- Hangs an electronics tube between two decks of an underwater vehicle, ties the decks together, and carries a tether lug below. 80 a year.
- Datum: the tube's axis and the vertical plane through it. The tube is 114 mm across and lies on rubber tape 12 mm wide, squeezed to 1.25 mm.
- Decks: undersides 22 mm below the axis, inner edges 61 mm from the plane. They have M5 threads at ±85 mm. M4 screws come down through them at ±70 mm from a clamp over the tube and must find threads here.
- Lug: top face 59 mm below the axis; two rails, 18 mm wide under the stern cradle and 12 mm under the bow one, centred at ±39 mm, held by M5 screws from below.
- A float lies 65 mm below the axis.
- Worst load, from the tether: 825 N up or down, shared by the two rails.
- Fresh water and sea.

825 N must pass from the lug to the decks round a tube that fills the middle. A half arch with two ears does this. It is milled from 6061-T6 plate, 12 mm thick like the tape, and hard anodised against the sea.

The bore's radius is 57 + 1.25 = 58.25 mm and the arch wall 6 mm, so its lowest point is 64.25 mm below the axis, just clear of the float. That point hangs between the lug's rails. Beside it the shoulders are squared to a 96 mm wide pad, which gives the rails a flat seat and leaves depth for M5 threads of 10.5 mm.

Gussets run from the pad to the ears, with 3.5 mm radii at the roots. Each ear is 10 mm thick, with an M4 thread and a clearance hole for M5. The weak spot is the middle of the arch. If the ears could hinge on their M5 screws, it would bear 413 x 46 / (12 x 6²/6) = 264 MPa, above the yield of 240. Both screws must therefore hold each ear flat on its deck, and the cradle needs a load test.

The model, in CadQuery:

```python
"""Cradle."""

import math
import cadquery as cq

SIDES = (-1, 1)  # starboard and port
PITCH = {2: 0.4, 2.5: 0.45, 3: 0.5, 4: 0.7, 5: 0.8, 6: 1, 10: 1.5}
CLEAR = {2: 2.4, 2.2: 2.5, 2.5: 2.9, 2.9: 3.3, 3: 3.4, 4: 4.5, 5: 5.5}
DECK_Z = 167
LUG_TOP = 130
LUG_X = 39
LUG_THREAD = 10.5
LUG_SWELL = (18, 8, 26)  # each rail under the stern cradle: its width, and how far fore and aft it keeps that width and tapers
MAIN_Z = 189  # the electronics tube: its height and its outside diameter
MAIN_OUTSIDE = 114
BAND_SQUEEZED = 1.25
CRADLE_T = 12
CRADLE_REACH = 92
CRADLE_EAR = 10
CRADLE_WALL = 6
CRADLE_GUSSET = 64
CLAMP_SCREW_X = 70
CRADLE_SCREW_X = 85
ROOT_R = 3.5


def holes(x, y, d, depth):
    """A pair of holes with their mouths at y; a positive depth runs towards -y, a negative one towards +y."""
    return (
        cq.Workplane("XZ", origin=(0, y, CRADLE_T / 2))
        .pushPoints([(side * x, 0) for side in SIDES])
        .circle(d / 2)
        .extrude(depth)
    )


def drilled_depth(size, thread):
    return thread + 2 * PITCH[size]


def tapped(x, y, size, thread):
    """Blind threads, with the core hole running on below them."""
    return holes(x, y, size, thread).union(
        holes(x, y, size - PITCH[size], drilled_depth(size, thread))
    )


def yoke(outside, wall, face, ear, reach, pad, thickness):
    """An arch over a tube and its rubber band, with two ears that stand on y = face; a pad (width, height) squares its shoulders, and gussets run from it to the ears."""
    bore = outside / 2 + BAND_SQUEEZED
    bore_x = math.sqrt(bore**2 - face**2)
    crown_x = math.sqrt((bore + wall) ** 2 - pad[1] ** 2)
    arch = (
        cq.Workplane("XY")
        .moveTo(bore_x, face)
        .lineTo(reach, face)
        .lineTo(reach, face + ear)
        .lineTo(CRADLE_GUSSET, face + ear)
        .lineTo(pad[0] / 2, pad[1])
        .lineTo(crown_x, pad[1])
        .threePointArc((0, bore + wall), (-crown_x, pad[1]))
        .lineTo(-pad[0] / 2, pad[1])
        .lineTo(-CRADLE_GUSSET, face + ear)
        .lineTo(-reach, face + ear)
        .lineTo(-reach, face)
        .lineTo(-bore_x, face)
        .threePointArc((0, bore), (bore_x, face))
        .close()
        .extrude(thickness)
    )
    return (
        arch.edges("|Z")
        .filter(lambda e: any(abs(abs(e.Center().x) - x) < 0.01 for x in (crown_x, CRADLE_GUSSET)))
        .fillet(ROOT_R)
        .edges("|Z")
        .filter(lambda e: abs(e.Center().y - face - ear) < 0.01 and abs(e.Center().x) > reach - 0.01)
        .fillet(1)
    )


CRADLE_FACE = MAIN_Z - DECK_Z
LUG_PAD = (2 * LUG_X + LUG_SWELL[0], MAIN_Z - LUG_TOP)


def make_cradle():
    """Hangs under a pair of decks and ties them together; the tether lug is screwed to its pad. Drawn upside down: the origin lies on the tube's axis and y points down."""
    return (
        yoke(MAIN_OUTSIDE, CRADLE_WALL, CRADLE_FACE, CRADLE_EAR, CRADLE_REACH, LUG_PAD, CRADLE_T)
        .cut(tapped(LUG_X, LUG_PAD[1], 5, LUG_THREAD))
        .cut(holes(CLAMP_SCREW_X, CRADLE_FACE, 4, -CRADLE_EAR))
        .cut(holes(CRADLE_SCREW_X, CRADLE_FACE, CLEAR[5], -CRADLE_EAR))
    )


result = make_cradle()
```
